A robot picks goods with a suction cup, and this stem holds the cup away from its wrist.

- Upper end: an M12 thread 20 mm deep, in a flat land of Ø21.
- Lower end: a bellows cup, Ø42 and 19 mm high, with an M10 stud 10 mm long.
- Side, near the upper end: a hose fitting with an M5 stud 4 mm long. It needs a flat seat of Ø11 and is 8 mm across its hexagon.

Vacuum is 0.8 bar below ambient, and must get from fitting to cup. Below the fitting, the tool should reach 80 mm down a 50 mm wide gap. The side pull at the cup's lip is 40 N in fast swings. Keep it light. 1,500 a year, for dry depots.

I turn both ends on drawn 21 mm aluminium bar, 6061-T6, so the long middle needs no turning. The body is 94 mm long. With the cup, that leaves 99 mm below the fitting, none of it wider than the cup.

The diameter suits the side port. A flat 1.7 mm deep gives the fitting its 11 mm seat, and 4.5 mm of wall remains for its 4 mm stud.

The air passage is an 8.5 mm bore, which is also the tapping size for M10, so one drill serves both. It stops short of the upper stud, which stays solid and closes the vacuum.

The M12 stud is 18 mm long, with a 9.4 mm relief under the shoulder so that the shoulder seats fully. That is the weakest place: 40 N × 116 mm = 4.6 Nm gives 57 MPa if the stud bears it alone. The alloy yields only at 240 MPa, but every swing repeats the load, and the relief's sharp corner about doubles the stress, to more than the 97 MPa or so that the alloy bears in the long run. So the shoulder must be clamped shut, which takes 1.3 kN.

A plain round body would give a spanner no hold for that, and could leave the stud to bear the swings alone. So I mill two flats, 17 mm across and 10 mm long, just below the fitting's seat, which leave 4.2 mm of wall to the bore. Tightened there to 10 Nm, the stud pulls with about 4 kN, and the shoulder takes nearly all the bending.

The part in FreeCAD (millimetres):

```python
"""Suction stem."""

import math

import FreeCAD as App
import Part
from FreeCAD import Vector

TAP_DRILL = {2.5: 2.05, 3: 2.5, 4: 3.3, 5: 4.2, 6: 5, 8: 6.8, 10: 8.5, 12: 10.2}
LEAD_IN = 0.5
STEM_D, STEM_LENGTH = 21, 94
STEM_M, STEM_STUD, STEM_RELIEF, STEM_PORT, STEM_FLAT = 12, 18, (9.4, 3), 9, 1.7
SPANNER_FLATS = (17, 16, 26)  # width across, and the levels between which they lie
CUP_M = 10
CUP_STUD = 10


def profile(points):
    """Half the section (radius, z) of a round piece."""
    corners = [Vector(r, 0, z) for r, z in points]
    return Part.Face(Part.makePolygon(corners + corners[:1]))


FACING_CLEARS, DRILL_POINT = 8, 140


def nose(d, z, way=1, size=LEAD_IN):
    """A shaft's chamfered end at z; the shaft goes on along way."""
    return [(d - 2 * size, z), (d, z + way * size)][::way]


def suction_stem():
    """It screws into the M12 thread above it; the vacuum comes in at its side and goes down the bore to the cup. Z = 0 is the upper shoulder, and Z points down, to the cup."""
    flat, bore, floor = STEM_D / 2 - STEM_FLAT, TAP_DRILL[CUP_M], STEM_PORT - 4
    across, start, end = SPANNER_FLATS
    outside = [*nose(STEM_M, -STEM_STUD, 1, 1), (STEM_M, -STEM_RELIEF[1]), (STEM_RELIEF[0], -STEM_RELIEF[1]),
               (STEM_RELIEF[0], 0), (STEM_D, 0), *nose(STEM_D, STEM_LENGTH, -1)]
    inside = [(0, -STEM_STUD), (0, floor - bore / 2 / math.tan(math.radians(DRILL_POINT / 2))), (bore, floor),
              (bore, STEM_LENGTH - CUP_STUD - 2), (CUP_M, STEM_LENGTH - CUP_STUD - 2), (CUP_M, STEM_LENGTH)]
    stem = profile([(d / 2, z) for d, z in outside + inside[::-1]]).revolve(Vector(0, 0, 0), Vector(0, 0, 1), 360)

    # spanner flats
    for x in (across / 2, -across / 2 - FACING_CLEARS):
        stem = stem.cut(Part.makeBox(FACING_CLEARS, STEM_D, end - start, Vector(x, -STEM_D / 2, start)))

    # fitting seat
    stem = stem.cut(Part.makeCylinder(11 / 2, FACING_CLEARS, Vector(flat, 0, STEM_PORT), Vector(1, 0, 0)))

    # vacuum port, M5, into the bore
    return stem.cut(Part.makeCylinder(5 / 2, flat - 1.5, Vector(1.5, 0, STEM_PORT), Vector(1, 0, 0)))


result = suction_stem()
Part.show(result)
```
